A welded valve box, 558 mm long inside and made of 5 and 6 mm sheet, must stand 20 m of water, or 2 bar from outside. Two of these stiffen it from within, 115 mm either side of its centreline; 100 a year. From the floor's inner face, the end walls rise 275 mm to a rim whose opening is 546 mm long and must stay clear for hands and valves. Each part supports a strip of floor and end wall 180 mm wide. At the front wall, 46 mm above the floor, it also takes half of a lift cylinder's 12.3 kN. A valve block stands 80 mm to each side of the centreline. Floor and walls meet in a continuous weld.

The floor is the long span, so it sets the depth. Its strip carries 0.2 × 180 = 36 N/mm, or 36 × 558² / 8 = 1.4 kN m if the ends are taken as hinged. A web 65 mm deep and 8 mm thick, acting with about 150 mm of the floor, has a section modulus near 10,500 mm³: 133 MPa, against 304's 210.

The end walls span only half as far, and 30 mm of depth is enough there. Toward the top the web tapers to 6 mm, so it ends level with the rim's opening and nothing catches a hand.

I cut floor web and both uprights as one U from stainless 304 by laser. The corners carry the cylinder's pull and have no joint, and a 20 mm radius eases the inside. The outer corners are cut off by 6 mm to clear the box's weld.

CAD program (build123d, mm):

```python
"""Box rib. Runs along the floor and up both end walls.

z = 0 lies 317 below the floor's inner face, y = 0 is the middle of the box's length, and x = 0 the middle of the web's own thickness.
"""

from build123d import *

HULL_Z = (45, 300)
SADDLE_T = 12
BOX_L, BOX_FLOOR = 570, HULL_Z[1] + SADDLE_T
BOX_TOP = 592
BOX_T = 5
BOX_END_T = 6
RIB_T = 8
RIB_FLOOR = 65
RIB_WALL = 30


def outline(*corners, plane=Plane.XY):
    """A sketch through corners (x, y), or (x, y, radius) where they are rounded."""
    with BuildSketch(plane) as sketch:
        Polygon(*[corner[:2] for corner in corners], align=None)
        for x, y, *radius in corners:
            if radius:
                fillet(sketch.vertices().sort_by_distance((x, y, 0))[0], radius[0])
    return sketch.sketch


half, low, top = BOX_L / 2 - BOX_END_T, BOX_FLOOR + BOX_T, BOX_TOP - 4
side = [(half - 6, low), (half, low + 6), (half, top), (half - 6, top), (half - RIB_WALL, top - 70), (half - RIB_WALL, low + RIB_FLOOR, 20)]
with BuildPart() as rib:
    extrude(outline(*side, *[(-y, *rest) for y, *rest in side[::-1]], plane=Plane.YZ), RIB_T / 2, both=True)

result = rib.part
```
